This is the side wall of a cover round a radar antenna under a rover. Heights are from the ground and distances from the rover's middle plane. The wall hangs in a hanger's 4.4 mm groove, centred 185 mm out, with five 5.5 mm holes 38 mm apart at height 191 mm. Its foot must stay at least 35 mm up and close the gap inward, but the antenna's tray moves up and down inside and reaches 114 mm out at the height of the foot. The wall is drawn out sideways between tyres, the nearer one 91 mm from its centre. Small blocks for the end walls are bonded inside. A boot may knock the foot with 50 N. Forty are needed a year, for outdoor use.

ABS sheet bends hot over a simple form, and blocks of the same plastic bond to it with solvent. At 40 a year that avoids a mould. The blank and its holes are routed first, since ABS melts under a laser and gives off poisonous fumes. Plain ABS turns brittle in sunlight, so the sheet is bought with a skin of ASA, which faces outward; the blocks bond to the bare ABS inside.

The sheet is 4 mm thick, to slide into the 4.4 mm groove. The wall is 178 mm long, which leaves 2 mm to the nearer tyre as it comes out. It stands 163 mm tall, from 36 mm above the ground to just over the screw holes.

At the foot it turns inward with a 4 mm inside radius. This flange ends 118 mm from the middle, 4 mm clear of the moving tray, and stiffens the lower edge.

A 50 N knock acts 155 mm below the holes and makes 7.8 N m. Across the row of five holes the section modulus is 401 mm³, which gives 19 MPa, about half of what ABS bears.

The model, in build123d:

```python
"""Box side. The box's side wall, bent in at its foot toward the antenna; y runs outward from the rover's middle, and z = 0 is the underside of the foot, 36 mm above the ground."""

from build123d import *

CLEAR = {3: 3.4, 4: 4.5, 5: 5.5, 6: 6.6, 8: 9.0}
SHEET = 3
BEND_R = 4
BAR = 20
BAY_Y = 160
BAY_OUT = BAY_Y + BAR / 2
BAY_BAR_Z = 191
BOX_L = 178
BOX_T = 4
BOX_LOW = 36
BOX_OPEN_Y = 118
HANGER_W = 20
HANGER_LIP = 3
HANGER_HOLES = [38 * k for k in range(-2, 3)]
BOX_Y = BAY_OUT + HANGER_W - HANGER_LIP


def outline(corners, plane=Plane.XY):
    """A polygon of corners (u, v) or (u, v, radius)."""
    area = sum(a[0] * b[1] - b[0] * a[1] for a, b in zip(corners, corners[1:] + corners[:1]))
    with BuildSketch(plane) as sketch:
        Polygon(*[c[:2] for c in (corners if area > 0 else corners[::-1])], align=None)
        for u, v, radius in (c for c in corners if len(c) > 2):
            fillet(sketch.vertices().sort_by_distance((u, v, 0))[0], radius)
    return sketch.sketch


def bent_corners(line, thickness, radius):
    """The two faces of a sheet whose middle follows the line, as lists of corners."""
    points = [Vector(*p) for p in line]
    ways = [(b - a).normalized() for a, b in zip(points, points[1:])]
    faces = {1: [], -1: []}
    for point, before, after in zip(points, ways[:1] + ways, ways + ways[-1:]):
        mitre = Vector(-before.Y - after.Y, before.X + after.X) / (1 + before.dot(after))
        turn = before.cross(after).Z
        for side, corners in faces.items():
            corner = point + mitre * (side * thickness / 2)
            corners.append((corner.X, corner.Y) + ((radius + thickness * (turn * side < 0),) if abs(turn) > 1e-9 else ()))
    return faces[1], faces[-1]


def bent(line, plane, thickness=SHEET, radius=BEND_R):
    """The section of a bent sheet."""
    left, right = bent_corners(line, thickness, radius)
    return outline(left + right[::-1], plane)


def punch(points, d, plane=Plane.XY, reach=SHEET + 1):
    """Round holes through a sheet that lies on the plane."""
    with BuildSketch(plane) as holes:
        with Locations(*points):
            Circle(d / 2)
    extrude(holes.sketch, amount=reach, both=True, mode=Mode.SUBTRACT)


wall, top = BOX_Y - BOX_T / 2, BAY_BAR_Z + 8 - BOX_LOW
with BuildPart() as side:
    extrude(bent([(BOX_OPEN_Y, BOX_T / 2), (wall, BOX_T / 2), (wall, top)], Plane.YZ, BOX_T, BOX_T), amount=BOX_L / 2, both=True)
    punch([(x, BAY_BAR_Z - BOX_LOW) for x in HANGER_HOLES], CLEAR[5], Plane.XZ, 2 * wall)

result = side.part
```
